This is the rib that closes the root of a drone's detachable outer wing. The section there has a 477 mm chord, 15% thickness and 3.5% camber, under 0.6 mm skins bonded to the rib's edge. Positions are from the leading edge, on the chord line. Two aluminium sleeves pass through: 41.3 mm across at 107 mm aft and 19.4 mm up, and 22.2 mm across at 352 mm aft and 13.8 mm up. The spar, 12 mm wide, runs from 127.7 to 139.7 mm aft and from 15.7 mm below to 45.9 mm above the line; the larger sleeve lies against it. A 16 mm round connector sits 158.5 mm aft and 22 mm up. At 3 g the larger sleeve pushes up with about 1,050 N. Each aircraft has a left and a right one, 120 a year in all.

Everything that enters the wing passes through this rib, so one laser cut in plywood places it all. The same piece, turned over, serves the other wing.

It is 6 mm thick, so 1,050 N on the 41.3 mm sleeve bears at about 4.2 MPa. The sleeve holes have 0.4 mm on the diameter for glue. The spar's opening is cut right into the large sleeve's hole, since the two parts touch there and no wood would fit between.

Two more windows save weight: a small one near the nose, and one about 140 mm long between the connector and the rear sleeve. Both stay about 7 mm inside the skins, which leaves a continuous rim to bond to. The rib ends about 440 mm back.

The part in build123d (millimetres):

```python
"""Wing rib 1."""

import math
from bisect import bisect
from collections import namedtuple
from functools import cache
from build123d import *

UP, DOWN = 1, -1
BOND = 0.15  # glue line between a shell and what is bonded into it
RIM = 0.09  # half the glue line between two half shells
SEALANT = 0.05  # under a fitting on a shell, and under a spar cap
SLOT_PLAY = 0.1  # each side of a tenon
CENTRE_WALL = 0.8
FOIL_WALL = 0.6
CENTRE_CORE = 5
PANEL_CORE = 4
TAIL_CORE = 3
CORE_GLUE = 0.1
CORE_START = 7
DIHEDRAL = 2.4
ROOT_CHORD = 477
TIP_CHORD = 254
TIP_SETBACK = 18
ROOT_THICK, TIP_THICK, CAMBER = 0.15, 0.13, 0.035
CENTRE_HALF = 779.5
PANEL_LENGTH = 1783
RIB_T, ROOT_RIB_T, SPAR_X, SPAR_T, REAR_SPAR_T = 3, 6, -130.7, 6, 4
SPAR_SPAN, SPAR_CAP, SPAR_SINK = (1, 1636), (12, 2.5), PANEL_CORE  # the caps are bonded to the cores
TORQUE_RIBS = (166, CENTRE_HALF - 6)
TORQUE_RIB_T = 2.28
PANEL_RIBS = (4, 146, 292, 518, 720, 990, 1230, 1456, 1630)
AILERON_Y = 990
AILERON_HINGE_Z = 7.4
AILERON_SERVO_DIP = 2.7
Tube = namedtuple("Tube", "x z d wall sleeve reach")
TUBES = {"Main": Tube(-107, 19.5, 38.1, 2.7, 41.275, 300), "Rear": Tube(-352, 14, 19.05, 1.5, 22.225, 154)}
LEAD_PLUG_AT = (-158.5, 22)
LEAD_PLUG_D = 16
TAIL_CHORD = 315
TAIL_THICK = 0.13
TAIL_LENGTH = 1030
TAIL_END_RIBS = (60, TAIL_LENGTH - 1.5)
RUDDER_Y = 535
FLAP_CHORD = 78
FLAP_LENGTH = 900
FLAP_SPAR = 14


def sin(angle):
    return math.sin(math.radians(angle))


def cos(angle):
    return math.cos(math.radians(angle))


def tan(angle):
    return math.tan(math.radians(angle))


def steps(a, b, count):
    return [a + (b - a) * k / count for k in range(count + 1)]


def fair(rows, x, level=(False, False)):
    """The row at x on curves that pass through the rows and never overshoot them; level: that end runs out parallel to X."""
    k = min(max(bisect([r[0] for r in rows], x) - 1, 0), len(rows) - 2)

    def rate(i):
        return [(v - u) / (rows[i + 1][0] - rows[i][0]) for u, v in zip(rows[i][1:], rows[i + 1][1:])]

    def slope(i):
        if i in (0, len(rows) - 1):
            return [0 if level[i > 0] else v for v in rate(max(i - 1, 0))]
        return [2 * p * q / (p + q) if p * q > 0 else 0 for p, q in zip(rate(i - 1), rate(i))]

    h = rows[k + 1][0] - rows[k][0]
    t = (x - rows[k][0]) / h
    s = min(max(t, 0), 1)
    return [(1 + 2 * s) * (1 - s) ** 2 * a + s * (1 - s) ** 2 * h * p + s * s * (3 - 2 * s) * b + s * s * (s - 1) * h * q + (t - s) * h * (p if t < 0 else q)
            for a, b, p, q in zip(rows[k][1:], rows[k + 1][1:], slope(k), slope(k + 1))]


def ring(*runs):
    """A closed wire: a spline through each run of points, and straight lines between the runs."""
    edges = []
    for run, following in zip(runs, runs[1:] + runs[:1]):
        if len(run) > 2:
            edges.append(Edge.make_spline([Vector(p) for p in run], parameters=list(range(len(run)))))
        elif len(run) == 2:
            edges.append(Edge.make_line(*run))
        edges.append(Edge.make_line(run[-1], following[0]))
    return Wire(edges)


def upward(wire):
    face = Face(wire)
    return face if face.normal_at().Z > 0 else -face


def outline(*corners):
    """A face in XY with straight sides; a corner is (x, y) or (x, y, radius)."""
    edges, ends = [], []
    for before, here, after in zip(corners[-1:] + corners[:-1], corners, corners[1:] + corners[:1]):
        at, radius = Vector(*here[:2]), here[2] if len(here) > 2 else 0
        a, b = (Vector(*before[:2]) - at).normalized(), (Vector(*after[:2]) - at).normalized()
        half = a.get_angle(b) / 2
        ends.append((at + a * (radius / tan(half)), at + (a + b).normalized() * (radius / sin(half) - radius), at + b * (radius / tan(half))) if radius and half < 89.9 else (at, at, at))
    for (start, middle, end), following in zip(ends, ends[1:] + ends[:1]):
        if (end - start).length > 1e-6:
            edges.append(Edge.make_three_point_arc(start, middle, end))
        if (following[0] - end).length > 1e-6:
            edges.append(Edge.make_line(end, following[0]))
    return upward(Wire(edges))


def window(x0, x1, y0, y1, radius=0):
    return outline((x0, y0, radius), (x1, y0, radius), (x1, y1, radius), (x0, y1, radius))


def disc(x, y, d):
    return Face(Wire.make_circle(d / 2, Plane((x, y, 0))))


def flat_piece(thickness, face, *openings):
    """A piece cut from sheet, lying about its middle plane."""
    with BuildPart() as piece:
        with BuildSketch(Plane.XY.offset(-thickness / 2)):
            add(face)
            for opening in openings:
                add(opening, mode=Mode.SUBTRACT)
        extrude(amount=thickness)
    return piece.part


ACROSS = Plane.YZ.location  # a frame's sketch: X to the left, Y up


@cache
def foil_half(le, chord, thick, camber, wall, way, inset):
    """(x, z) from the leading to the trailing edge, so far inside the upper or lower face."""
    def outer(s):
        u = s * s
        half = 5 * thick * (0.2969 * s - 0.126 * u - 0.3516 * u ** 2 + 0.2843 * u ** 3 - 0.1036 * u ** 4)
        mean = camber * (1 - ((u - 0.4) / (0.4 if u < 0.4 else 0.6)) ** 2)
        return Vector(le - u * chord, chord * (mean + way * half) + way * u * (wall + RIM))

    points = []
    for s in steps(0, 1, 28):
        along = (outer(s + 1e-5) - outer(s - 1e-5)).normalized()
        step = Vector(-along.Y, along.X) if s < 1 else Vector(0, -1)
        points.append(tuple(outer(s) + step * (way * inset))[:2])
    return points


def root_foil(y, way, inset=0.0):
    return foil_half(0, ROOT_CHORD, ROOT_THICK, CAMBER, CENTRE_WALL, way, inset)


def tail_foil(y, way, inset=0.0):
    return foil_half(0, TAIL_CHORD, TAIL_THICK, 0, FOIL_WALL, way, inset)


def panel_foil(y, way, inset=0.0):
    root, tip = (foil_half(*section, CAMBER, FOIL_WALL, way, inset) for section in ((0, ROOT_CHORD, ROOT_THICK), (-TIP_SETBACK, TIP_CHORD, TIP_THICK)))
    return [(a + (c - a) * y / PANEL_LENGTH, b + (d - b) * y / PANEL_LENGTH) for (a, b), (c, d) in zip(root, tip)]


Sandwich = namedtuple("Sandwich", "wall core last start end")
SANDWICHES = {root_foil: Sandwich(CENTRE_WALL, CENTRE_CORE, 27, TORQUE_RIBS[0] + TORQUE_RIB_T / 2 + BOND, TORQUE_RIBS[1] - TORQUE_RIB_T / 2 - BOND),
              panel_foil: Sandwich(FOIL_WALL, PANEL_CORE, 26, PANEL_RIBS[0] + ROOT_RIB_T / 2 + BOND, PANEL_LENGTH - 2),
              tail_foil: Sandwich(FOIL_WALL, TAIL_CORE, 27, TAIL_END_RIBS[0] + RIB_T / 2 + BOND, TAIL_END_RIBS[1] - RIB_T / 2 - BOND)}


def foil_z(foil, x, y, way, inset=FOIL_WALL + BOND):
    return fair(foil(y, way, inset)[::-1], x)[0]


def foil_face(foil, y, inset=FOIL_WALL + BOND):
    """A section in (x, z); an inner one ends at its last pair of points more than 3 apart, here about 11 deep."""
    pairs = [(a, b) for k, (a, b) in enumerate(zip(foil(y, UP, inset), foil(y, DOWN, inset))) if k < 14 or a[1] - b[1] > 3 or not inset]
    return upward(ring([a for a, _ in pairs[::-1]] + [b for _, b in pairs[1:]]))


def cored_face(foil, y):
    """A rib's section, between the two cores."""
    s = SANDWICHES[foil]
    top, bottom = (foil(y, way, s.wall + CORE_GLUE + s.core + BOND)[CORE_START:s.last] for way in (UP, DOWN))
    return upward(ring(top, bottom[::-1]))


def lightening(foil, y, front, rear, margin=7):
    edges = [[(x, foil_z(foil, x, y, way) - way * margin, radius) for x, radius in ((front, 4), ((front + rear) / 2, 150), (rear, 4))] for way in (UP, DOWN)]
    return outline(*edges[0], *edges[1][::-1])


TE_SWEEP = math.degrees(math.atan((ROOT_CHORD - TIP_CHORD - TIP_SETBACK) / PANEL_LENGTH))
AILERON_AT = Pos(panel_foil(AILERON_Y, UP)[-1][0], AILERON_Y, 0) * Rot(0, 0, -TE_SWEEP) * Rot(0, -math.degrees(math.asin(AILERON_HINGE_Z / FLAP_CHORD)), 0) * Pos(FLAP_CHORD, 0, 0)
RUDDER_AT = Pos(FLAP_CHORD - TAIL_CHORD, RUDDER_Y, 0)
HOSTS = {"aileron": (panel_foil, AILERON_AT, AILERON_SERVO_DIP), "ruddervator": (tail_foil, RUDDER_AT, 0)}


def rear_spar_at(host):
    return HOSTS[host][1] * Pos(FLAP_SPAR + REAR_SPAR_T / 2, 0, 0) * ACROSS


def rib_thickness(k):
    return ROOT_RIB_T if k < 3 else RIB_T


CAP_EDGES = (SPAR_X + SPAR_T / 2 - SPAR_CAP[0], SPAR_X + SPAR_T / 2)


def spar_edge(y, way):
    """The outer face of a cap, straight from root to tip."""
    root, tip = (way * (min(way * foil_z(panel_foil, x, end, way) for x in CAP_EDGES) - SPAR_SINK) for end in SPAR_SPAN)
    return root + (tip - root) * (y - SPAR_SPAN[0]) / (SPAR_SPAN[1] - SPAR_SPAN[0])


def rib_bridges(y):
    """Where a rib reaches through the cores to the skins: over the spar and the sleeves."""
    main, rear = TUBES.values()
    return [(CAP_EDGES[0] - 15, main.x + 28 if y < main.reach else CAP_EDGES[1] + 15), *[(rear.x - 20, rear.x + 20)] * (y < rear.reach)]


k = 0

y, thickness = PANEL_RIBS[k], rib_thickness(k)
outer, (low, high) = y + thickness / 2, (spar_edge(y - thickness / 2, way) + way * SLOT_PLAY for way in (DOWN, UP))
openings, margin = [window(CAP_EDGES[0] - SLOT_PLAY, CAP_EDGES[1] + SLOT_PLAY, low, high)], 7 + PANEL_CORE * (k > 0)
for name, t in TUBES.items():
    z = t.z / cos(DIHEDRAL) - y * tan(DIHEDRAL)
    if y < t.reach:
        openings += [disc(t.x, z, t.sleeve + 0.4), *[window(SPAR_X, t.x, z - 9, z + 9)] * (name == "Main")]
spar = Plane(rear_spar_at("aileron") * Pos(0, 0, REAR_SPAR_T / 2))
end = spar.origin.X + (outer - spar.origin.Y) * tan(TE_SWEEP)
if abs(y - AILERON_Y) < FLAP_LENGTH / 2:
    lean = -spar.z_dir.Z / spar.z_dir.X
    openings.append(outline(*((end + SLOT_PLAY + (z - spar.origin.Z) * lean, z) for z in (-40, 60)), (-500, 60), (-500, -40)))
if end + 24 < SPAR_X - 46:
    openings.append(lightening(panel_foil, outer, SPAR_X - (20 if k else 50), end + (60 if k < 2 else 24), margin))
if k == 0:
    openings.append(disc(*LEAD_PLUG_AT, LEAD_PLUG_D + 2 * SLOT_PLAY))
openings.append(lightening(panel_foil, outer, panel_foil(y, UP)[0][0] - (44 if k else 24), -74 if k < 3 else SPAR_X + 22, margin))
with BuildSketch() as rib:
    add(foil_face(panel_foil, outer, FOIL_WALL + (SEALANT if k else BOND)))
    if k:
        with BuildSketch(mode=Mode.INTERSECT):
            add([cored_face(panel_foil, outer), *(window(*span, -60, 80) for span in rib_bridges(y))])

result = flat_piece(thickness, rib.sketch, *openings)
```
